The base of a small dividing head carries its tilting head on a milling table. Datum: the table face and the tilt axis, 100 mm above it.

- Head: a disc of 62 mm radius, 92 mm wide, with a central rib of 70 mm radius and 60 mm width. It drops in from above and swings 100°, from 10° nose down to upright.
- Clamps: 25 mm round wedges enter 27.5 mm from both sides, 76.5 mm from the axis at 204.5° and 278° (0° forward, 90° up). 10 mm studs join them.
- Table: two M12 bolts on the centreline; 13 mm keys held by M6 screws.
- Index block: seat 95 mm high, M5 screw 72.8 mm behind the axis and 38.5 mm off centre, on the crank side (the right, facing forward).
- A 125 mm chuck overhangs the front; 12 mm bar leaves at the rear.
- Load: 500 N, 148.5 mm from the tilt axis.
- Foot within 180 × 110 mm.
- Coolant and chips; 2,000 a year.

The base must be stiff and hold one accurate groove, so it is sand cast in GJL-300, stress relieved and then machined.

The groove is square, 60.06 mm wide and 70.03 mm in radius, which lets the head drop straight in. The side lands stand 0.3 mm clear of the disc, so only the rib bears. The wedge bores break into the groove to reach the rib. They are 29.5 mm deep, leaving 2 mm for the wedges to draw in.

Ahead of the cradle the casting drops to an 18 mm foot. A level chuck's underside is 37.5 mm up, which leaves 19.5 mm above the foot for a bolt's nut and washer. At 10° nose down that room is gone: over the nut's front corner, 67 mm ahead of the axis, the chuck is 100 − 62.5 / cos 10° − 67 × tan 10° = 24.7 mm up, while on an 18 mm foot an M12 nut and washer would reach 18 + 13.3 = 31.3 mm and collide with it by 6.6 mm. So the foot is sunk to 9 mm thick round the front slot, 48 mm wide and from 44.5 mm ahead of the axis to the front edge. With the bolt at the slot's inner end and at most 2 mm proud of its nut, the nut's top is 9 + 13.3 = 22.3 mm up and clears the chuck by 2.4 mm. That leaves 2.5 mm of iron beside the front key's tapped hole. A 10 mm fillet joins foot and cradle.

The rear bolt sits under the cradle, so a pocket 48 mm wide and 34 mm high gives room for its nut and a spanner. About 4.9 mm of iron remains between pocket and groove. A notch above it lets bar out while the head is within 10° of level; tilted further up, the bar must end inside the head. The foot measures 160 × 91 mm.

CAD program (FreeCAD, mm):

```python
"""Base."""

import math

import FreeCAD as App
import Part
from FreeCAD import Vector

FLIP = App.Rotation(Vector(1, 0, 0), 180)
ACROSS = App.Rotation(Vector(1, 0, 0), 90)  # Z runs from the middle plane to the crank side
COARSE = {3: 0.5, 4: 0.7, 5: 0.8, 6: 1, 8: 1.25, 10: 1.5}
TAP_DRILL = {3: 2.5, 4: 3.3, 5: 4.2, 6: 5, 8: 6.8, 10: 8.5}
FIT = 0.03
BASE_L, BASE_W, BASE_H, FOOT_H, CENTRE_H = 160, 91, 95, 18, 100
BASE_REAR, CRADLE_END, FOOT_FILLET, BASE_EDGE = -86.5, 28, 10, 0.8
BASE_FRONT = BASE_REAR + BASE_L
SLOT_W, SLOT_L, KEYWAY_DEEP = 13, 23, 3  # for M12 table bolts and 13 mm table keys
NUT_ROOM_W, NUT_ROOM_H, NUT_ROOM_L = 48, 34, 29  # over the rear slot, for an M12 washer and an open spanner
SUNK_H = 9  # the foot's thickness round the front slot, where the nut must clear the chuck at 10 degrees nose down
NOTCH_D = 43
KEY_TAPS = [App.Placement(Vector(x, 0, KEYWAY_DEEP), FLIP) for x in (-52, 39)], 6, 8
BODY_W = 92
CHEEK_R = 62
RIB_R = 70
RIB_W = 60
SIDE = BODY_W / 2
SEAT_R, FLOOR_R, GROOVE_Y = CHEEK_R + 0.3, RIB_R + FIT, RIB_W / 2 + FIT  # the rib lies on the floor of a square groove
WEDGE_D = 25
WEDGE_R = 76.5
WEDGE_ANGLES = (204.5, 278)
WEDGE_EDGE = 0.5
WEDGE_BORE_L = 29.5
STUD_HOLE = 10.2
CLAMPS = [
    App.Placement(Vector(0, 0, CENTRE_H), ACROSS)
    * App.Placement(Vector(0, 0, 0), App.Rotation(Vector(0, 0, 1), angle))
    * App.Placement(Vector(WEDGE_R, 0, 0), App.Rotation())
    for angle in WEDGE_ANGLES
]
NEAR_BORES = [place * App.Placement(Vector(0, 0, BASE_W / 2), App.Rotation()) for place in CLAMPS]
FAR_BORES = [place * App.Placement(Vector(0, 0, -BASE_W / 2), FLIP) for place in CLAMPS]
INDEX_HOLE = (-10.5, 7.5)
INDEX = Vector(-SEAT_R, -SIDE, BASE_H)
INDEX_TAP = [App.Placement(INDEX + Vector(*INDEX_HOLE, 0), App.Rotation())], 5, 8


def steps(start, *lengths):
    """Diameters along Z from start, each as (diameter, where it ends)."""
    cylinders = []
    for d, end in lengths:
        cylinders.append(Part.makeCylinder(d / 2, end - start, Vector(0, 0, start)))
        start = end
    return cylinders


def placed(shape, places):
    return [shape.transformed(place.toMatrix()) for place in places]


def drilled(places, d, depth):
    return placed(Part.makeCylinder(d / 2, depth + 0.5, Vector(0, 0, -depth)), places)


def tapped(places, size, depth):
    return drilled(places, size, depth) + drilled(places, TAP_DRILL[size], depth + 2 * COARSE[size])


def lead_in(places, d, width):
    """A chamfer round the mouth of each hole."""
    return placed(Part.makeCone(d / 2, d / 2 + width, width, Vector(0, 0, -width)), places)


def base_outline():
    y = -BASE_W / 2
    x, z = CRADLE_END + FOOT_FILLET, FOOT_H + FOOT_FILLET
    middle = FOOT_FILLET * math.sqrt(0.5)
    lines = Part.makePolygon([
        Vector(CRADLE_END, y, z),
        Vector(CRADLE_END, y, BASE_H),
        Vector(BASE_REAR, y, BASE_H),
        Vector(BASE_REAR, y, 0),
        Vector(BASE_FRONT, y, 0),
        Vector(BASE_FRONT, y, FOOT_H),
        Vector(x, y, FOOT_H),
    ])
    arc = Part.Arc(Vector(x, y, FOOT_H), Vector(x - middle, y, z - middle), Vector(CRADLE_END, y, z))
    return Part.Face(Part.Wire(lines.Edges + [arc.toShape()]))


def slot(x):
    r = SLOT_W / 2
    end = SLOT_L - r
    a, b = Vector(x - end, -r, 0), Vector(x + end, -r, 0)
    c, d = Vector(x + end, r, 0), Vector(x - end, r, 0)
    outline = Part.Wire([
        Part.LineSegment(a, b).toShape(),
        Part.Arc(b, Vector(x + SLOT_L, 0, 0), c).toShape(),
        Part.LineSegment(c, d).toShape(),
        Part.Arc(d, Vector(x - SLOT_L, 0, 0), a).toShape(),
    ])
    return Part.Face(outline).extrude(Vector(0, 0, FOOT_H))


def rear_rooms():
    """For the rear table nut and the spindle's tail."""
    nut_room = Part.makeBox(NUT_ROOM_L, NUT_ROOM_W, NUT_ROOM_H, Vector(BASE_REAR, -NUT_ROOM_W / 2, FOOT_H))
    nut_room = nut_room.makeFillet(7.5, [e for e in nut_room.Edges if abs(e.Length - NUT_ROOM_L) < 1e-6])
    notch = Part.makeCylinder(NOTCH_D / 2, NUT_ROOM_L, Vector(BASE_REAR, 0, CENTRE_H), Vector(1, 0, 0))
    return [nut_room, notch]


def front_room():
    """For the front table nut, as long and wide as the rear one's; it runs out over the front edge."""
    room = Part.makeBox(2 * NUT_ROOM_L, NUT_ROOM_W, NUT_ROOM_H, Vector(BASE_FRONT - NUT_ROOM_L, -NUT_ROOM_W / 2, SUNK_H))
    return room.makeFillet(7.5, [e for e in room.Edges if abs(e.Length - NUT_ROOM_H) < 1e-6])


base = base_outline().extrude(Vector(0, BASE_W, 0))
base = base.makeChamfer(BASE_EDGE, [e for e in base.Edges if abs(abs(e.CenterOfMass.y) - BASE_W / 2) < 1e-6])

cuts = []
cradle = steps(-SIDE, (2 * SEAT_R, -GROOVE_Y), (2 * FLOOR_R, GROOVE_Y), (2 * SEAT_R, SIDE))
for cylinder in cradle:
    cuts += placed(cylinder, [App.Placement(Vector(0, 0, CENTRE_H), ACROSS)])
cuts += [slot(BASE_REAR), slot(BASE_FRONT)]
cuts.append(Part.makeBox(2 * BASE_L, SLOT_W, KEYWAY_DEEP, Vector(-BASE_L, -SLOT_W / 2, 0)))
cuts += rear_rooms()
cuts.append(front_room())
cuts += drilled(NEAR_BORES + FAR_BORES, WEDGE_D, WEDGE_BORE_L)
cuts += lead_in(NEAR_BORES + FAR_BORES, WEDGE_D, WEDGE_EDGE)
cuts += drilled(NEAR_BORES, STUD_HOLE, BASE_W)
cuts += tapped(*INDEX_TAP)
cuts += tapped(*KEY_TAPS)
for tool in cuts:
    base = base.cut(tool)

result = base.removeSplitter()
Part.show(result)
```
